Each pole of a house circuit breaker needs a rocking latch plate, 600,000 a year, that holds a sprung cradle's tip until a steel yoke below pulls the plate down magnetically, a cam pushes it down, or a bending bimetal carries yoke, stop hooks and plate down together. Measured from the rocking edge, the 1.52 mm thick tip presses rearward 16.0 mm behind with about 7 N (25 N × 10.3 / 37.5) and reaches down to 0.2 mm above edge level; a 3.2 mm spring presses down with 0.9 N 5.3 mm in front; two stop hooks, 13.2 mm apart and 1.2 mm up, catch the plate 20 mm behind; and the cam presses 14.4 mm behind, from 5.5 mm off the middle, on opposite sides in the two poles. The yoke's legs measure 9.1 mm inside and 12.9 mm outside, their 3.2 mm long hooks open 1.1 mm in front, and a wall stands 8.1 mm in front.

The plate has to be magnetically soft for the yoke, yet keep a sharp latch edge under 7 N. It is therefore blanked from 1.21 mm low-carbon steel and case-hardened only at the latch seat, 0.2 mm deep.

The seat is the rear edge of a 4.6 × 5.2 mm window. The tip enters it by 1.0 mm and does not come through.

Two side notches, 3.4 mm long, drop over the yoke's 3.2 mm hooks. The plate then slides back 1.25 mm, which brings 1.1 mm of it under each hook. Its tail ends about 0.1 mm from the housing wall, so it cannot slide out again. The 8.8 mm waist has 0.15 mm of play at each leg.

Behind the notches the plate is 15.4 mm wide. That covers both yoke legs and reaches under the stop hooks and the cam. It is symmetrical, so one part serves either pole. The 6 mm wide tail seats the spring.

The model, in build123d:

```python
"""Armature. The rocking edge lies at Y 15.5, Z 60.29; Y runs rearward and Z up."""

from build123d import *

PIVOT = (31.5, 98)  # the cradle's pivot, as (Y, Z); the latch seat lies straight below it
HEAVY = 1.9
MEDIUM = 1.21
LATCH_Z = 61.5
ROCKER_Y = 15.5
ARMATURE_END = 36.5
TAIL_STOP = 7.4
NOTCH = 3.4
BIMETAL_W = 6.5
CUT = Mode.SUBTRACT
YOKE_X = BIMETAL_W / 2 + 1.3 + HEAVY
ROCKER_Z = LATCH_Z - MEDIUM


def rect(u0, u1, v0, v1):
    return [(u0, v0), (u1, v0), (u1, v1), (u0, v1)]


def both_sides(points):
    return points + [(-p[0], *p[1:]) for p in reversed(points)]


def outline(points, radius=0):
    """A polygon with rounded corners; a third number gives a corner its own radius."""
    with BuildSketch() as sketch:
        Polygon(*[p[:2] for p in points], align=None)
        for u, v, *own in points:
            if r := (own or [radius])[0]:
                fillet(sketch.vertices().sort_by_distance((u, v))[0], r)
    return sketch.face()


def straight(face, start, end, mode=Mode.ADD, plane=Plane.XY):
    extrude(plane.offset(start) * face, end - start, mode=mode)


neck, edge = YOKE_X - HEAVY - 0.15, YOKE_X + 1.25
with BuildPart() as armature:
    straight(outline(both_sides([(3, TAIL_STOP + 0.15), (3, 12), (edge, 12), (edge, ROCKER_Y), (neck, ROCKER_Y, 0.1), (neck, ROCKER_Y + NOTCH, 0.1),
                                 (edge, ROCKER_Y + NOTCH), (edge, ARMATURE_END)]), 0.6), ROCKER_Z, LATCH_Z)
    straight(outline(rect(-2.3, 2.3, PIVOT[0] - 5.2, PIVOT[0]), 0.4), ROCKER_Z, LATCH_Z, CUT)  # latch seat

result = armature.part
```
